- The tiller of a ride-on pallet truck pitches in a fork that turns on an upright steel post. This part is the fork's floor.
- Datum: the post's axis and this part's underside.
- Post: a 33 mm shoulder under the part, and a spigot 28 mm in diameter and 8 long that enters it. A 13 mm bore up its middle carries the tiller's leads.
- Two upright cheeks, 12 mm thick, stand on it at ±57 mm, from 36 behind the axis to 26 ahead.
- A stop tab, 24 mm wide, hangs under it from 36 to 44 mm ahead.
- The tiller's hub comes down to 21 mm above the datum.
- Load: a 300 N shove in any direction, 490 mm above the datum.
- Turns ±90°, within reach of the rider's hands. 300 a year.

A shove on the tiller puts 300 N × 0.49 m = 147 N·m into this plate round the post's hole. In 12 mm S235 the remaining section sees 63 MPa fore and aft and 93 MPa sideways, well under yield. At the brief's height the hub stays 9 mm above it, which clears the steel but not a finger: with the tiller upright the gap under the hub is 43 mm high at the front and open toward the rider, and pulling the tiller down closes it to 9. The cheeks' designer is therefore asked to carry the tiller's pitch axis 18 mm higher. The gap then closes from 61 mm to 27, which leaves a finger the 25 it needs and 2 for the errors of casting and welds. The shove moves up with the tiller, to 508 mm, and the stresses rise by 4%, to 65 and 97 MPa. Lower cheeks must not be welded to this plate, since they bring the trap back.

It is flat, laser-cut and welded to post, cheeks and tab. At 126 mm wide it ends flush with the cheeks' outer faces. It runs from 42 mm behind the axis to 52 ahead, which leaves 8 mm in front of the stop tab for its weld.

The hole is 28.4 mm, so the spigot drops in with 0.2 mm a side and the shoulder squares the plate. The spigot ends 4 mm below the top face and leaves a well for the weld, which runs round the spigot's rim and must leave the bore open. Corners of 22 mm radius keep the plate itself blunt near the hands, though at the back the cheeks' outer corners overhang them by about 5 mm and need their edges broken. The model below has only the plate, which suits the higher cheeks as it is; their broken edges are asked of the same designer.

CAD program (CadQuery, mm):

```python
"""Yoke base."""

import cadquery as cq

YOKE_T = 12
YOKE_Y = 57

result = (
    cq.Workplane("XY")
    .center(5, 0)
    .rect(52 + 42, 2 * YOKE_Y + YOKE_T)
    .extrude(YOKE_T)
    .edges("|Z")
    .fillet(22)
    .cut(cq.Workplane("XY").circle(28.4 / 2).extrude(YOKE_T))
)
```
